When the fan stops, dust must stay in the bin, even if the user tips it on the way to the waste basket. Close the bin's inlet with something that the air opens by itself.

The inlet is an upright stack inside the bin. Take the centre of its top rim as datum. The opening is 57.5 × 13.5 mm and the rim's outside is 61.2 × 17.2 mm. Two pegs, 2.2 mm across, rise 2.8 mm from shoulders level with the rim, 12.5 mm behind the datum and 15 mm to either side. The bin's front wall is 10.7 mm ahead of the datum, and there is 21 mm of free height above, except that from 8 mm behind the datum backward, over part of the width, a finger dish of the lid hangs to 13.8 mm above the rim.

In use the cover should swing up about 65°. The fan can pull 5,500 Pa with everything shut, and we don't want to spend more than 200 Pa here. Fine dust, hair and some damp. 100,000 a year.

I use a sheet of rubber that is its own hinge: no pin, no spring, nothing for hair to wind round. It is 60.8 × 25.1 mm, laps the opening by 1.6 mm at the front and sides, and clears the bin's front wall.

Thickness decides the pressure lost. The sheet bends over about 4 mm, from the rim to the pegs' centres. On the raised rim that I ask for below, the shut sheet already stands at about 14°, so a swing of 65° bends it 79°. It then reaches 20 mm up, just ahead of the lid's finger dish. Taking 5 MPa for the rubber, 0.5 mm of thickness needs about 1.1 N mm for that. On this opening that is some 160 Pa. At 1 mm the stiffness is eight times as great and would cost over 1,000 Pa.

Two 1.9 mm holes stretch over the 2.2 mm pegs and hold the flap without glue, so it can be replaced. EPDM keeps its spring in damp air. The outline is flat, so a steel-rule die cuts it from sheet, holes included. On a level rim the flap isn't tight with the bin upside down: the sheet is flat when shut, so its stiffness doesn't press it on the rim, and its own weight bends the front edge about 3.1 mm away. So I ask the bin's designer for a rim that rises toward the front in a hollow curve, to 0.3 mm above the pegs' shoulders at its back, 2.4 mm halfway and 5 mm at its front. The shut sheet is then bent right to its front edge and presses all along; on a straight slope the front edge would still hang off. The 5 mm is more than the 3.1 mm that the weight takes. The sheet is 0.7 mm longer than a level rim needs, to keep its lap when bent. Tightness with the bin upside down still needs a test, since only the pegs' grip and the rubber's own stiffness close it.

CAD program (FreeCAD, mm):

```python
"""Bin flap. Suction lifts it off the inlet; when the fan stops it keeps the dirt in.
The centre of the inlet's top rim, the brief's datum, is at x 15, y -91, z 0; the front is toward -y."""

import FreeCAD as App
import Part
from FreeCAD import Vector

CHIMNEY = (-15.0, 45.0, -99.0, -83.0)
FLAP_T = 0.5
FLAP_PEGS = [(x, CHIMNEY[3] + 4.5) for x in (0, 30)]
FLAP_PEG = 2.2


def plate(x0, x1, y0, y1, z0, z1, r):
    """A straight extrusion."""
    box = Part.makeBox(x1 - x0, y1 - y0, z1 - z0, Vector(x0, y0, z0))
    corners = [e for e in box.Edges if abs(e.Vertexes[0].Z - e.Vertexes[-1].Z) > 1e-5]
    return box.makeFillet(r, corners)


def pin(centre, z0, z1, d):
    return Part.makeCylinder(d / 2, z1 - z0, Vector(*centre, z0))


x0, x1, y0, y1 = CHIMNEY
flap = plate(x0 - 0.4, x1 + 0.4, y0 - 1.1, y1 + 8, 0, FLAP_T, 2)  # flat, as it is cut; its bend on the bin's raised rim takes up 0.7 at the front
flap = flap.cut([pin(p, 0, FLAP_T, FLAP_PEG - 0.3) for p in FLAP_PEGS])

result = flap
Part.show(result)
```
